This part joins a turnstile's barrier arm to its hub and lets the arm fall when it is released. Take the pivot centre as datum, x outward along the level arm, y up. The pivot is a 10 mm hardened pin across a hub slot 18.15 mm wide, whose mouth is 27 mm out. The arm is a tube of 35 mm outside and 31 mm bore; it starts at x = 32.5, with its axis 4 mm below the pivot, and must come off with a key. Its wall has a 6.2 mm hole 8 mm from this end and a 4.5 mm hole 30 mm from it, both 30° from straight down, toward +z. A 12 mm wide latch pushes against the root 25.5 to 28.5 mm from the pivot, at 160° from x, to hold the arm up. A set screw at (27, 15), facing outward and down at 45°, stops it rising. The arm takes 400 N, down or sideways, 300 mm out, and falls over 80°. 1,500 a year.

Leaning on the arm puts 400 × 300 / 27 = 4.4 kN on the latch face, so the root needs hard steel. Its tongue, tooth, horn and spigot point in different directions, and milling them from solid would waste most of the block. At 1,500 a year, investment casting in 42CrMo4 pays. The casting is then drilled, hardened and ground on its fits.

The tongue is 18 mm wide, 0.15 mm less than the slot. At the slot's mouth a sideways load bends it with 400 × 273 / 1,728 = 63 MPa. The tooth is 11.5 mm wide to use nearly the whole latch. The horn's face is square to the set screw.

A 30.8 mm spigot, 55 mm long, enters the tube up to a 3 mm collar. Of two M6 threads, one takes a screw that holds the tube. The other takes a screw that jacks against the far wall and removes the play.

CAD program (OpenSCAD, mm):

```openscad
// Arm root. x runs along the arm, y is up. The tooth bears on the latch, the horn on the stop; with stock, the casting.

$fn = 96;
eps = 0.01;

LEAN = 45;
ARM_D = 35;
ARM_WALL = 2;
ARM_START = 32.5;
ARM_BELOW = 4;
ARM_HOLES = [[8, 6.2], [30, 4.5]];
ARM_HOLE_TURN = 30;
COLLAR = 3;
SPIGOT = 55;
SPIGOT_D = ARM_D - 2 * ARM_WALL - 0.2;
ARM_THREAD = 14;
TONGUE = 18;
FLANK_END = 27;
CAST_PLAY = 0.5;
PIVOT_W = 18;
PIVOT_BORE = 10.1;
EYE = 18;
HORN_W = 26.5;
TOOTH = [25.5, 28.5];
TOOTH_AT = -115;  // TOOTH_AT runs clockwise from a line LEAN degrees above x: the tooth's face is at 45 + 115 = 160 degrees
TOOTH_LAND = 12;
LATCH_WIDTH = 12;
HORN_FILLET = 3;
COLLAR_FILLET = 2;

stock = 0;

seat = TOOTH[0];
tip = TOOTH[1];
face = LEAN - TOOTH_AT;
top = ARM_D / 2 - ARM_BELOW;

function polar(r, angle) = r * [cos(angle), sin(angle)];

// Counterclockwise arc of radius r from a to b
function arc(a, b, r, steps = 8) =
    let (
        d = b - a,
        c = (a + b) / 2 + sqrt(r * r - d * d / 4) * [-d.y, d.x] / norm(d),
        start = atan2(a.y - c.y, a.x - c.x),
        end = atan2(b.y - c.y, b.x - c.x)
    )
    [for (i = [0:steps]) c + polar(r, start + (end - start) * i / steps)];

horn = [for (r = [ARM_START, EYE / 2]) polar(r, LEAN) + polar(PIVOT_W - HORN_W, LEAN + 90)];

// The arm's axis as z
module tube() {
    translate([ARM_START, -ARM_BELOW, 0])
        rotate([0, 90, 0])
            children();
}

module tongue(half) {
    linear_extrude(2 * half, center = true)
        offset(r = -HORN_FILLET)
            offset(delta = HORN_FILLET) {
                circle(EYE);
                polygon(concat(
                    [[0, -EYE], [ARM_START, 1 - EYE], [ARM_START, top]],
                    horn
                ));
            }
}

module tooth() {
    corner = polar(tip, face) + polar(stock, face - 90);
    linear_extrude(LATCH_WIDTH - CAST_PLAY, center = true)
        polygon(concat(
            [
                polar(EYE - 1, face + 25),
                polar(EYE - 1, face - 20),
                polar(seat, face - 5),
                polar(seat, face) + polar(stock, face - 90)
            ],
            arc(corner, polar(tip, face + TOOTH_LAND), tip)
        ));
}

module collar() {
    tube()
        translate([0, 0, -COLLAR])
            cylinder(h = COLLAR + stock, d = ARM_D);
}

module spigot() {
    tube()
        translate([0, 0, -eps])
            cylinder(h = SPIGOT + eps, r = SPIGOT_D / 2 + stock);
}

// Fillets between the tongue's flanks and the back of the collar
module collar_fillets() {
    r = COLLAR_FILLET;
    back = ARM_START - COLLAR;
    intersection() {
        tongue(TONGUE / 2 + r);
        tube()
            translate([0, 0, -COLLAR - r - 1])
                cylinder(h = COLLAR + r + 1, d = ARM_D);
        rotate([90, 0, 0])
            linear_extrude(2 * ARM_D, center = true)
                difference() {
                    translate([back - r, -TONGUE / 2 - r])
                        square([r + eps, TONGUE + 2 * r]);
                    for (side = [-1, 1])
                        translate([back - r, side * (TONGUE / 2 + r)])
                            circle(r);
                }
    }
}

module root() {
    tongue(TONGUE / 2);
    tooth();
    collar();
    spigot();
    collar_fillets();
}

// Counterbored hole from the spigot's skin towards its axis
module arm_hole(at, turn, depth) {
    tube()
        rotate(turn - 90 - ARM_HOLE_TURN)
            translate([SPIGOT_D / 2, 0, at])
                rotate([0, -90, 0])
                    translate([0, 0, -eps]) {
                        cylinder(h = depth + eps, d = 5);
                        cylinder(h = ARM_THREAD + eps, d = 6);
                    }
}

if (stock) {
    root();
    difference() {
        tongue(TONGUE / 2 + stock);
        translate([FLANK_END, -2 * ARM_D, -2 * ARM_D])
            cube([ARM_D, 4 * ARM_D, 4 * ARM_D]);
    }
} else {
    lock = ARM_HOLES[0][0];
    jack = ARM_HOLES[1][0];
    difference() {
        root();
        cylinder(h = TONGUE + 2, d = PIVOT_BORE, center = true);
        // M6
        arm_hole(lock, 0, ARM_THREAD + 3);
        arm_hole(jack, 180, SPIGOT_D + 1);
    }
}
```
